- Closes the belly opening of a small model aeroplane, through which the cell comes out after each flight. No tools.
- Datum: rear end of the opening, centre line, outer face. x forward, z up into the aircraft.
- Frame: opening 142 × 25.4 mm, with a seat at z = 1. Ledges 9.4 mm wide lie at z = 2.6 at the rear and z = 2.0 at the front, on walls 1 mm thick; a rim outside the front wall makes that ledge 2 mm deep.
- Two lugs hang down to z = 1.1, 11 mm each side, with rear faces at x = 8.6.
- A finger recess extends 9 mm behind the opening.
- Switch lever, 2 × 1.5 mm, sliding 2 mm: x = 60.6, 1.5 mm right. Lamp: x = 60.6, 7 mm right.
- A padded 13.5 g cell rests on it at x = 133, pressing with 0.7 N at 5 g.
- 50,000 a year.

The cell sits near the front, so that end gets the simple, strong fixing: a tongue 1.2 mm thick that lies 2 mm over the ledge. The hatch hooks in there and swings shut.

The rear needs a spring. A plain hook only 2.75 mm tall would take nearly 200 N to bend by 0.7 mm. I fold the spring into a U, 8.3 mm high with legs 8 mm wide and 1.3 mm thick, and about 4 N frees its 0.7 mm barbs. The stress is about 17 MPa, which PP takes again and again. A 0.6 mm lip between the barbs lets a fingernail lift the hatch.

PP varies in shrinkage: half a percent of 141 mm is 0.7 mm. Notches round the lugs hold the hatch near the latch, and 0.8 mm of room at the front takes the variation.

The plate is 1 mm thick, stiffened by two long ribs 4.5 mm high and three low cross ribs. It has a slot for the switch and a 2 mm hole for the lamp. It is injection moulded without slides.

The part in CadQuery (millimetres):

```python
"""Hatch, in the aircraft's coordinates: the brief's datum lies at x = 30.9, y = 0, z = 48.2, and +y is left. The frame is called the tray here."""

import math
import cadquery as cq

DRAFT = 1.0  # degrees
WALL, STOUT_WALL = 1.0, 1.2  # the plate and the tray's walls; the tongue
TRAY_REAR = 31
TRAY_FRONT = 173
TRAY_HALF = 12.6
TRAY_Z = 48.2
TRAY_TOP = 55.2
HOOK_W, HOOK_T, BARB, BARB_PLAY = 8, 1.3, 0.7, 0.15  # 4 N on the tab frees the latch
LATCH_TAB, LATCH_Z, LATCH_TOP, LATCH_GAP = 47.1, 50.8, 56.5, 2.1  # heights of its tab, its ledge and its bow
LIP = 0.6
LIP_W = 4
LUG_X = 39.5
LUG_PLAY = 0.1
HATCH_FLOAT, HATCH_TONGUE = 0.8, 2  # room for shrinkage at its front end, and how far its tongue lies on the tray there
RIB_T, RIB_HIGH, CROSS_RIBS = 0.8, 4.5, (66, 108, 152)
BOARD_X = 72
SWITCH_AT = (19.5, -1.5)
SWITCH_TRAVEL = 2
SWITCH_LEVER = (2, 1.5, 5)
LAMP_AT = (19.5, -7)
SLOPE = math.tan(math.radians(DRAFT))
SIDES = 1, -1


def plan(length, half, corner=0):
    """A rectangle about the origin, with rounded corners if asked."""
    sketch = cq.Sketch().rect(length, 2 * half)
    return sketch.vertices().fillet(corner) if corner else sketch


def drafted(x0, x1, half, z0, z1, corner=0, y=0, draft=DRAFT):
    """A block that has the given plan at z0 and narrows toward z1."""
    less = abs(z1 - z0) * math.tan(math.radians(draft))
    start = plan(x1 - x0, half, corner)
    end = plan(x1 - x0 - 2 * less, half - less, corner and max(corner - less, 0.2))
    return (
        cq.Workplane("XY", origin=((x0 + x1) / 2, y, z0))
        .placeSketch(start, end.moved(cq.Location((0, 0, z1 - z0))))
        .loft(ruled=True)
    )


def prism(corners, half):
    """A side view, as (x, z) corners, extruded from y = half to y = -half."""
    return cq.Workplane("XZ", origin=(0, half, 0)).polyline(corners).close().extrude(2 * half)


LATCH_X = TRAY_REAR + WALL + (LATCH_Z - TRAY_Z) * SLOPE + 0.05  # the face under the latch's barbs
HOOK_X = TRAY_FRONT - WALL - HATCH_FLOAT  # the face under the tongue
HOOK_Z = TRAY_Z + 2 * WALL + BARB_PLAY


def hook_wide(x0, x1, top):
    return drafted(x0, x1, HOOK_W / 2, LATCH_TAB - 0.1, top)


def lip_wide():
    """The middle of the latch, which has the lip; the barbs stand on either side of it."""
    return drafted(LATCH_X - 3, LATCH_X + HOOK_T / 2, LIP_W / 2 + 0.2, LATCH_TOP + 1, LATCH_TAB - 0.1)


def across(x, out, side):
    return prism([(x + out * u, z) for u, z in side], HOOK_W).intersect(hook_wide(x - 6, x + 6, TRAY_TOP + 3))


def make_hatch():
    """Its tongue goes over the tray's front end, ahead of the cell, and it swings shut. At the rear a fingernail pushes the tab of a U-shaped latch
    forward and lifts it by the lip."""
    inner, bow, wide, ledge = TRAY_Z + WALL, LATCH_TOP - HOOK_T, 2 * HOOK_T + LATCH_GAP, LATCH_Z + BARB_PLAY
    tip = HATCH_FLOAT + HATCH_TONGUE
    tongue = [(-0.05, inner), (0, HOOK_Z), (tip - 0.5, HOOK_Z), (tip, HOOK_Z + 0.4), (tip - 0.05, HOOK_Z + STOUT_WALL), (-STOUT_WALL, HOOK_Z + STOUT_WALL), (-STOUT_WALL - 0.1, inner)]
    spring = [(-0.1, LATCH_TOP - 0.6), (-0.7, LATCH_TOP), (0.5 - wide, LATCH_TOP), (-0.1 - wide, LATCH_TOP - 0.6), (-0.25 - wide, TRAY_Z), (HOOK_T - 0.2 - wide, TRAY_Z),
              (HOOK_T - 0.1 - wide, bow - 0.3), (HOOK_T + 0.2 - wide, bow), (-HOOK_T - 0.4, bow), (-HOOK_T - 0.1, bow - 0.3), (-HOOK_T, LATCH_TAB)]
    barbed = [(-0.05, LATCH_TAB), (0, ledge), (BARB + 0.05, ledge), (BARB + 0.05, ledge + 0.35), (0, ledge + 2), *spring]
    lipped = [(LIP - 0.05, LATCH_TAB), (LIP, LATCH_TAB + 0.7), (0, LATCH_TAB + 0.7), *spring]
    rib_y, stop, rib_top = TRAY_HALF - WALL - 0.3 - RIB_T / 2, LUG_X - LUG_PLAY, inner + RIB_HIGH + 0.1

    hatch = drafted(TRAY_REAR + 0.1, TRAY_FRONT + 0.1 - HATCH_FLOAT, TRAY_HALF - 0.1, TRAY_Z, inner, 1.4)
    for side in SIDES:
        hatch = hatch.union(drafted(TRAY_REAR + 2, HOOK_X - 0.5, RIB_T / 2 + 0.04, inner, inner + RIB_HIGH, y=side * rib_y, draft=0.6))
    hatch = hatch.cut(prism([(stop + u, z) for u, z in ((0, inner), (2, inner), (2.3, rib_top), (-0.8, rib_top), (-0.05, inner + 2.5))], TRAY_HALF))  # takes the lugs
    for x in CROSS_RIBS:
        hatch = hatch.union(drafted(x - RIB_T / 2, x + RIB_T / 2, rib_y, inner, inner + 1.4))
    for x0, x1 in ((TRAY_REAR - 1, LATCH_X + wide - HOOK_T + 0.2), (HOOK_X - 0.05, TRAY_FRONT + 1)):
        hatch = hatch.cut(drafted(x0, x1, HOOK_W / 2 + 0.5, TRAY_Z, inner, draft=0))
    latch = across(LATCH_X, -1, barbed).cut(lip_wide()).union(across(LATCH_X, -1, lipped).intersect(lip_wide()))
    hatch = hatch.union(across(HOOK_X, 1, tongue)).union(latch)
    hatch = hatch.cut(
        cq.Workplane("XY", origin=(BOARD_X + SWITCH_AT[0], SWITCH_AT[1], TRAY_Z))
        .box(SWITCH_LEVER[0] + SWITCH_TRAVEL + 1, SWITCH_LEVER[1] + 1, 2 * WALL + 1)
    )
    return hatch.cut(
        cq.Workplane("XY", origin=(BOARD_X + LAMP_AT[0], LAMP_AT[1], TRAY_Z))
        .cylinder(2 * WALL + 1, 1)
    )  # the lamp shows here


result = make_hatch()
```
